On a robot's wrist, sixteen M8 screw heads lie in open pockets round the turning tool mount. Dirt collects there, and the pockets look unfinished. A cover is wanted.

- The pockets are Ø14 on a Ø218 circle, the first at 11.25° and then every 22.5°. The heads lie 1 mm below the face.
- The face is flat and ends at Ø238.
- A collar of Ø196 turns in front, from 3 mm above the face, and must not be touched. It carries a rim of Ø200, over which the cover must pass.
- Four M3 threads, 9 mm deep, are in the face on Ø220, at 45° and every 90° from there.
- Tools swing close by, so nothing should stand more than 3 mm above the face.
- No load beyond handling; splashes and wiping with cleaners. 200 a year.

This is a flat cover with no load, so it is a ring laser cut from 2 mm stainless sheet. Stainless 304 needs no paint, which cleaning and tools would scratch.

The outside is Ø238, flush with the face. The pockets reach in to Ø204, and the rim that the ring must pass over is Ø200. A bore of Ø201 covers the first and clears the second.

The four holes are 3.4 mm with 90° countersinks of 6.7 mm. Those are about 1.7 mm deep, so 2 mm of sheet just holds them and the M3 heads end flush. The whole cover then stands 2 mm above the face.

CAD program (CadQuery, mm):

```python
"""Wrist ring. Covers the screws of reducer 6."""

import cadquery as cq

CLEAR = {3: 3.4}
THIN = 2

result = (
    cq.Workplane("XY")
    .circle(238 / 2)
    .circle(201 / 2)
    .extrude(THIN)
    .faces(">Z")
    .workplane(origin=(0, 0, THIN))
    .polarArray(110, 45, 360, 4)
    .cskHole(CLEAR[3], 6.7, 90)
)
```
